- Spreads clean water evenly over the moving cloth of a floor robot's mop.
- Sits under the mop's hood, a flat ABS moulding. Datum: hood underside, middle of the part's place; x along the mop, y to the rear, z up.
- Water enters through the hood at (122, 8), about 50 °C and at most 0.3 bar.
- Two pegs on the hood, 2.4 mm across and 2 mm long, at x ±126, y 0.
- Two cored holes in the hood's underside, 4.8 mm across, at x ±32, y −10. No channel may run under them.
- The cloth is 266 mm wide and runs 7 mm below the hood. It is flat from y −23 to 10 and must not be touched.
- Free room: x ±133, y −31 to 25.
- Every part of the width should get the same share, though the inlet is at one end.
- 300,000 a year.

A plain pipe with holes would feed the inlet end first. Instead the channel runs to the middle and forks four times into sixteen nozzles. From there each way is 4 + 64 + 4 + 32 + 4 + 16 + 4 + 8 = 136 mm, so all have the same resistance.

The channels, 1.4 mm wide and 1.2 mm deep, lie open in the top of a 3 mm plate, and the hood closes them. That makes the whole labyrinth mouldable without slides. I use ABS because the hood is ABS and the two can be welded. Rows 4 mm apart leave 2.6 mm of land between channels for the weld. The nearest channel passes 2.9 mm from the hood's cored holes.

The nozzles stand 16 mm apart, from −120 to 120 mm, on teats 3 mm long. Their 1.2 mm mouths end 1 mm above the cloth, so drops reach it without running along the plate. The plate is 262 × 22 mm, and a round 2.5 mm hole at x 126 and a slot at x −126 locate it on the pegs. With two round holes, the spacing of the holes and that of the pegs, 252 mm, could differ by only 0.1 mm; two mouldings of that length can differ by 0.5 mm, and the plate then wouldn't go on. The slot, 2.5 mm wide and 3.5 mm long in x, allows 0.6 mm.

The model, in CadQuery:

```python
"""Nozzle bar. The hood's underside, the brief's z = 0, is at z = 33 here. Welded under the hood. Its channel forks four times, so that each nozzle has a way of the same length and gets the same share."""

import cadquery as cq

DRAFT = 0.6
SIDES = (1, -1)
MOP_W = 266
HOOD_Z = 33
NOZZLES = 16
NOZZLE_PITCH = 16
ROW_PITCH = 4
BARB_X = 122

BAR_L, NOZZLE_BAR_W, BAR_Z, BAR_PEGS = MOP_W - 4, 22, 27, [(s * 126, 0) for s in SIDES]

width, depth, under, row = 1.4, 1.2, HOOD_Z - 3, 2 * ROW_PITCH
forks, reach = [0], NOZZLES * NOZZLE_PITCH / 4
channels = (
    cq.Workplane("XY", origin=(0, 0, HOOD_Z))
    .moveTo((BARB_X + 1 - width / 2) / 2, row)
    .rect(BARB_X + 1 + width / 2, width)
    .extrude(-depth)
)
while len(forks) < NOZZLES:
    row -= ROW_PITCH
    channels = (
        channels.pushPoints([(x, row + ROW_PITCH / 2) for x in forks])
        .rect(width, ROW_PITCH)
        .extrude(-depth)
        .pushPoints([(x, row) for x in forks])
        .rect(2 * reach + width, width)
        .extrude(-depth)
    )
    forks, reach = [x + s * reach for x in forks for s in SIDES], reach / 2
nozzles = [(x, row) for x in forks]

bar = cq.Workplane("XY", origin=(0, 0, HOOD_Z)).rect(BAR_L, NOZZLE_BAR_W).extrude(under - HOOD_Z, taper=DRAFT)
posts = (
    cq.Workplane("XY", origin=(0, 0, under))
    .pushPoints(nozzles)
    .circle(3.6 / 2)
    .extrude(BAR_Z - under, taper=DRAFT)
)
bores = (
    cq.Workplane("XY", origin=(0, 0, BAR_Z))
    .pushPoints(nozzles)
    .circle(1.2 / 2)
    .extrude(HOOD_Z - depth - BAR_Z, taper=DRAFT)
)
peg_hole = cq.Workplane("XY", origin=(0, 0, under)).pushPoints(BAR_PEGS[:1]).circle(2.5 / 2).extrude(HOOD_Z - under)
# a slot, as the spacing of the pegs varies
peg_slot = (
    cq.Workplane("XY", origin=(0, 0, under))
    .pushPoints(BAR_PEGS[1:])
    .rect(3.5, 2.5)
    .extrude(HOOD_Z - under)
    .edges("|Z")
    .fillet(1.2)
)

result = bar.union(posts).cut(channels).cut(bores).cut(peg_hole).cut(peg_slot)
```
